A walking robot balances by tilting a weighted mast. A servo swings together with the mast, and this part joins the two.

1. The servo case stands upright, 24 mm fore and aft and 38 mm across. Its two side faces each have a pair of M2 threads, 6 mm deep, 9 mm either side of the centre line and 3 mm below the top.
2. The mast ends in a round flange, 32 mm across and 6 mm thick, with four M2 threads right through it on a 17 mm square. Its centre lies on the case's centre line, at most 5 mm above the case.
3. The servo tilts the mast 45 degrees forward and 10 back, with up to 4 N m about the crosswise axis.
4. The flange is fitted before the servo goes in.
5. Indoor use; two needed a year.

Tilting loads this joint fore and aft, so I put a sheet ear flat against each side face, where the load lies in the plane of the sheet. The part is a channel of 1.5 mm 5052, laser-cut and bent, with 38.3 mm between the ears for a 38 mm case. Two years' need is four pieces, which rules out a press tool.

Each ear is 32 mm wide, like the flange, and 10 mm high, measured from the web's outer face. Its two M2 holes are 18 mm apart. At 4 N m each screw takes 4 / (2 × 0.018) = 111 N, which bears on the sheet at 111 / (2 × 1.5) = 37 MPa.

The mast's four screws go up from inside. The ear holes leave 2 mm between web and case, enough for heads 1.6 mm high. The servo's holes are drilled after bending, so that bend error doesn't shift them.

The part in CadQuery (millimetres):

```python
"""Trunk cap, drawn upside down: the web's outer face, which meets the mast's flange, is z = 0, and +z points down to the servo. x runs fore and aft."""

import cadquery as cq


def grid(x, y):
    return [(i * x, j * y) for i in (-1, 1) for j in (-1, 1)]


SHEET = 1.5
BEND_R = 1.5
BEND_OUT = BEND_R + SHEET
M2 = 2.0
CLEAR = {M2: 2.2}
CHANNEL_PLAY = 0.3  # a bracket is bent this much wider than its servo
SERVO_W, SERVO_H, SERVO_EDGE = 24, 38, 3
SERVO_GAP = 2
WEB_TO_SCREW = SHEET + SERVO_GAP + SERVO_EDGE
CAP_HALF = 16
TRUNK_CAP_HOLES = grid(8.5, 8.5)


def channel(gap, half, height, corner, ear_holes, web_holes):
    """A U of sheet: the web on z = 0, and two ears of one outline that face each other across y."""
    inside = (
        cq.Workplane("XY", origin=(0, 0, SHEET))
        .box(2 * half, gap, height, centered=(True, True, False))
        .edges("|X and <Z").fillet(BEND_R)
    )
    part = (
        cq.Workplane("XY")
        .box(2 * half, gap + 2 * SHEET, height, centered=(True, True, False))
        .edges("|X and <Z").fillet(BEND_OUT)
        .cut(inside)
        .edges("|Y and >Z").fillet(corner)
    )
    diameter, centres = ear_holes
    part = part.cut(cq.Workplane("XZ").pushPoints(centres).circle(diameter / 2).extrude(gap, both=True))
    diameter, centres = web_holes
    return part.cut(cq.Workplane("XY").pushPoints(centres).circle(diameter / 2).extrude(SHEET))


CAP_SCREWS = [(y, WEB_TO_SCREW) for y in (SERVO_EDGE - SERVO_W / 2, SERVO_W / 2 - SERVO_EDGE)]
web_holes = (CLEAR[M2], TRUNK_CAP_HOLES)

result = channel(SERVO_H + CHANNEL_PLAY, CAP_HALF, 10, 3, (CLEAR[M2], CAP_SCREWS), web_holes)
```
